Nine slanted rollers make up the running surface of a 100 mm mecanum wheel, and this part is the soft outside of one of them. It covers a rigid nylon core 39 mm long, 12.5 mm across near the middle and 12 mm at the ends, with a central collar 14.1 mm across. The roller's axis crosses the wheel's mid-plane 40.25 mm from the wheel's centre, tilted 45° to the wheel's axis, and the next roller is 40° further round.

Seen along the wheel's axis, the rollers should together trace the 100 mm circle, with at most 0.5 mm of rise and fall over a turn, and never touch each other. One roller carries 150 N while pushing 71 N along its own axis on a hard, dusty indoor floor. Yearly need: 180,000.

A push of 71 N under 150 N needs a friction of about 0.5, so the tread is a soft TPU of 80 Shore A, moulded straight over the core.

The crown must reach the 50 mm rolling radius from an axis at 40.25 mm, which makes it 2 × 9.75 = 19.5 mm across. Towards the ends the tilted axis moves away from the wheel's centre, so the roller thins to 15.3 mm. A single arc of about 90 mm radius joins the two. Where one roller hands over to the next, 20° from its middle, the radius is 49.95 mm. Neighbours clear each other by 1.6 mm.

The mould parts at the crown, the largest diameter, so the barrel shape is its own draft. The seam left there stands 0.08 mm high, which brings the total rise and fall to 0.13 mm. The end edges are rounded to 0.4 mm, since the floor runs over them at each hand-over.

The part in OpenSCAD (millimetres):

```openscad
// Roller tread.

$fn = 96;

ROLLER_D = 19.5;  // the barrel follows the rolling circle
ROLLER_END_D = 15.3;
ROLLER_L = 39;
ROLLER_EDGE_R = 0.4;
SEAM_W = 0.3;  // the mould's parting line
SEAM_H = 0.08;
CORE_D = 12;
CORE_DRAFT = 0.75;
COLLAR_W = 2;  // keys the tread along the core
COLLAR_H = 0.8;
COLLAR_DRAFT = 3;

BARREL_STEPS = 24;
EDGE_STEPS = 12;

// Half of the core's outer profile, (r, z) from the end to the collar
function core_outside() =
    let (r = CORE_D / 2 + ROLLER_L / 2 * tan(CORE_DRAFT))
    [
        [CORE_D / 2, ROLLER_L / 2],
        [r, COLLAR_W / 2 + COLLAR_H],
        [r + COLLAR_H - COLLAR_W / 2 * tan(COLLAR_DRAFT), COLLAR_W / 2],
        [r + COLLAR_H, 0]
    ];

crown = [ROLLER_D / 2, SEAM_W / 2];
corner = [ROLLER_END_D / 2, ROLLER_L / 2];

// The barrel's arc runs straight up at the crown, so its centre is level with it
drop = crown[0] - corner[0];
rise = corner[1] - crown[1];
barrel_r = (pow(drop, 2) + pow(rise, 2)) / (2 * drop);
barrel_x = crown[0] - barrel_r;

// The rounded edge touches the barrel at edge_angle and the end face at edge_x
edge_rise = rise - ROLLER_EDGE_R;
edge_run = sqrt(pow(barrel_r - ROLLER_EDGE_R, 2) - pow(edge_rise, 2));
edge_angle = atan2(edge_rise, edge_run);
edge_x = barrel_x + edge_run;

// Point (r, z) of the barrel's arc, by the angle from the crown
function on_barrel(angle) =
    [barrel_x + barrel_r * cos(angle), crown[1] + barrel_r * sin(angle)];

// Point (r, z) of the rounded edge, by the angle from the horizontal
function on_edge(angle) =
    [edge_x + ROLLER_EDGE_R * cos(angle),
     ROLLER_L / 2 - ROLLER_EDGE_R + ROLLER_EDGE_R * sin(angle)];

module half() {
    polygon(concat(
        core_outside(),
        [[ROLLER_D / 2 + SEAM_H, 0], crown],
        [for (i = [1 : BARREL_STEPS]) on_barrel(edge_angle * i / BARREL_STEPS)],
        [for (i = [1 : EDGE_STEPS]) on_edge(edge_angle + (90 - edge_angle) * i / EDGE_STEPS)]
    ));
}

rotate_extrude() {
    half();
    mirror([0, 1]) half();
}
```
